- Protects a floating cable from kinking where it leaves the top of a pool robot.
- Cable: 12 mm across. It comes straight up through the panel and may then lead off in any direction.
- Panel: 3 mm thick, with a 25 mm hole in the floor of a round recess 29.6 mm wide.
- Under the panel, 7 mm are free before a cable clamp, which takes the pull along the cable.
- Side pull: up to 100 N, passed to the edge of the hole.
- The guard is pushed in from above, after the cable has been threaded, and must follow the cable as the robot turns.
- Always outdoors: sun, chlorine, water to 35 °C.
- 20,000 a year.

The cable can lead anywhere, so the guard turns instead of bending every way. It is moulded with a 60° bend of 36 mm radius, three times the cable's diameter, and swivels so that the bend points where the cable goes.

Its neck is 24.6 mm across in the 25 mm hole, with 0.5 mm of end play on the 3 mm panel. A 29 mm flange rests in the recess, and a 26.4 mm barb snaps through and holds below. The barb reaches 3.4 mm under the panel, within the free 7 mm.

The end play lets the guard turn whatever the mould gives. Moulded rubber holds the neck's length only to about ±0.2 mm, so a neck of 3.1 mm could come out at 2.9 mm, pinch the panel by 0.1 mm and drag. The neck is therefore 3.5 mm long, and a short one of 3.3 mm still has 0.3 mm of play.

The sleeve is 22 mm outside with a 12.4 mm bore, so the cable can slide. Seven pairs of slots, each about 1.9 mm wide and crossed in turn, let it flex in both planes.

EPDM stands sun and chlorine and is soft enough to snap in. It is pressed in a mould that parts in the plane of the bend, and stripped off a core pin from each end.

The part in CadQuery (millimetres):

```python
"""Bend guard. Turns in the panel, so that its bend follows the cable. The floor of the panel's recess is at z = 0."""

import cadquery as cq

WALL = 3
GUARD_D = 22
GUARD_FLANGE_D = 29
GUARD_SLOTS = 7
CABLE_D = 12
GUARD_HOLE_D = 25
GUARD_BEND_R = 36
GUARD_BEND = 60


def along_guard(shape, angle):
    """A shape at the foot of the guard's bend, moved that far round it."""
    return shape.rotate((GUARD_BEND_R, 0, 2), (GUARD_BEND_R, 1, 2), angle)


r, neck, bore = GUARD_D / 2, GUARD_HOLE_D / 2 - 0.2, CABLE_D + 0.4
pitch, flange, under = 0.78 * GUARD_BEND / GUARD_SLOTS, GUARD_FLANGE_D / 2, -WALL - 0.5  # end play, of which the neck's scatter may take 0.2
bend_axis = (GUARD_BEND_R, 0, 0), (GUARD_BEND_R, 1, 0)
foot = cq.Workplane("XY", origin=(0, 0, 2))

piece = (
    cq.Workplane("XZ")
    .polyline([
        (bore / 2, under - 2.9), (neck - 1, under - 2.9), (neck + 0.9, under - 0.6), (neck + 0.9, under), (neck, under),
        (neck, 0), (flange, 0), (flange - 0.6, 1.3), (r, 2), (bore / 2, 2),
    ])
    .close()
    .revolve(360, (0, 0, 0), (0, 1, 0))
)
piece = piece.union(foot.circle(GUARD_D / 2).circle(bore / 2).revolve(GUARD_BEND, *bend_axis))

pairs = [
    foot.pushPoints([(r + 1, 0), (-r - 1, 0)]).rect(2 * r - 2, 4 * r).revolve(0.45 * pitch, *bend_axis),
    foot.pushPoints([(0, r + 1), (0, -r - 1)]).rect(2 * (r - 3.5), 2 * r - 2).revolve(0.45 * pitch, *bend_axis),
]
for k in range(GUARD_SLOTS):  # pairs of slots, crossed in turn
    piece = piece.cut(along_guard(pairs[k % 2], pitch * (k + 0.4)))

result = piece
```
